We need the middle section of a servo case, 15.5 mm high between a moulded frame above and a moulded cap below. It must carry heat away from the motor, about 0.85 W in steady running, and support the motor's can sideways.

x runs from the case's middle. The outline is 39 x 19.2 with 1.2 corners, and the servo must pass an opening of 41 x 20.5. The motor, 17 mm across, stands upright at x = -9.55. A potentiometer 11 mm square hangs at x = 10, with an ear 5 mm wide that reaches back to x = -0.3. Four 2 mm screws run right through at ±17.3, ±7.4. At the +x end the lower edge takes half of a rubber grommet's neck, 5.6 wide and 1.5 high. Frame and cap each locate on the inside with lips.

It is visible on the finished servo and used outdoors. Yearly need: 30,000.

Heat rules out plastic, and the section is the same over the whole height, so a sawn slice of 6063 extrusion does the job with little machining. Both ends are faced, the grommet's notch is milled, and the slice is anodised.

The motor's seat is 17.2 mm across, which leaves a 0.1 mm gap for heat-conducting adhesive and 1 mm of wall at the sides. The usual extrusion tolerance on that size, about ±0.2 mm, could close the gap altogether and keep the motor out. So the drawing gives the seat a closer tolerance of its own, 17.2 ±0.1 mm, which keeps the gap between 0.05 and 0.15 mm. The extruder has to agree to it before the die is ordered. The model below is drawn at the nominal 17.2 mm and notes the tolerance beside the seat's radius. Two horns, 1.2 mm thick, carry the seat on past the can's widest point. They leave a 10 mm opening, because a closed ring would foul the potentiometer's ear.

The screws need 2.3 mm channels. As closed holes, each would need its own thin core in the die. I open each one to the inside through a 1.4 mm slit, so the whole bore is a single void on one sturdy core. About 1 mm of metal stays outside each channel. The lead end is 1.6 mm thick where the grommet grips.

The part in OpenSCAD (millimetres):

```openscad
// Band.

$fn = 96;

CASE_L = 39;
CASE_W = 19.2;
CORNER_R = 1.2;
BAND_Z = 6;
FRAME_Z = 21.5;
WALL = 1.6;  // the cap, and the band's lead end
BAND_SIDE = 1;  // the band's sides
SCREW_X = 17.3;
SCREW_Y = 7.4;
SCREW_CLEAR_D = 2.3;
LOBE_R = 2.2;
HORN_T = 1.2;  // horns of the motor's seat
HORN_GAP = 10;
SLIT_W = 1.4;  // slits of the screw channels
BORE_R = 0.4;  // fillets
STAGES = [
    [9, 48, 0.3, 0.42, 20, 0.07],
    [11, 49, 0.3, 0.25, 25, 0.05],
    [9, 31, 0.45, 0.2, 25, 0.06],
    [12, 28, 0.55, 0.15, 22.5, 0.055]
];  // pinion, wheel, module, ...
CENTRES = [for (s = STAGES) s[2] * (s[0] + s[1]) / 2];
OUTPUT_X = 10;
MIDDLE_X = OUTPUT_X - CENTRES[3];
MOTOR_X = MIDDLE_X - CENTRES[0];
MOTOR_D = 17;
BOND = 0.1;
SEAT_R = MOTOR_D / 2 + BOND;  // tolerance on the drawing: 17.2 across, plus or minus 0.1, closer than usual for an extrusion
NECK_W = 5.6;
NECK_H = 3;

height = FRAME_Z - BAND_Z;
eps = 0.01;

// The four corner posts.
module posts() {
    for (sx = [-1, 1], sy = [-1, 1])
        translate([sx * (SCREW_X + LOBE_R), sy * (SCREW_Y + LOBE_R)])
            offset(r = LOBE_R)
                square(2 * LOBE_R, center = true);
}

// The potentiometer's room: a rectangle less the corner posts and the motor's horns.
module room() {
    end = CASE_L / 2 - WALL;
    offset(r = BORE_R) offset(delta = -BORE_R)
        difference() {
            translate([MOTOR_X, -CASE_W / 2 + BAND_SIDE])
                square([end - MOTOR_X, CASE_W - 2 * BAND_SIDE]);
            posts();
            translate([MOTOR_X, 0])
                circle(SEAT_R + HORN_T);
        }
}

// A screw channel in each corner, slit towards the inside.
module screw_channels() {
    for (sx = [-1, 1], sy = [-1, 1])
        translate([sx * SCREW_X, sy * SCREW_Y])
            rotate(sx * sy * 45) {
                circle(d = SCREW_CLEAR_D);
                translate([sx > 0 ? -2 * LOBE_R : 0, -SLIT_W / 2])
                    square([2 * LOBE_R, SLIT_W]);
            }
}

// The extrusion's one void: the motor's round seat, open between two horns to the
// potentiometer's room, and a slit screw channel in each corner.
module band_bore() {
    // rounds the tips of the horns
    offset(r = -BORE_R) offset(delta = BORE_R)
        union() {
            room();
            translate([MOTOR_X, 0]) {
                circle(SEAT_R);
                translate([0, -HORN_GAP / 2])
                    square([2 * SEAT_R, HORN_GAP]);
            }
        }
    screw_channels();
}

module band() {
    difference() {
        linear_extrude(height)
            offset(r = CORNER_R)
                square([CASE_L - 2 * CORNER_R, CASE_W - 2 * CORNER_R], center = true);
        translate([0, 0, -eps])
            linear_extrude(height + 2 * eps)
                band_bore();
        // upper half of the grommet's notch
        translate([CASE_L / 2, 0, 0])
            cube([4 * WALL, NECK_W, NECK_H], center = true);
    }
}

band();
```
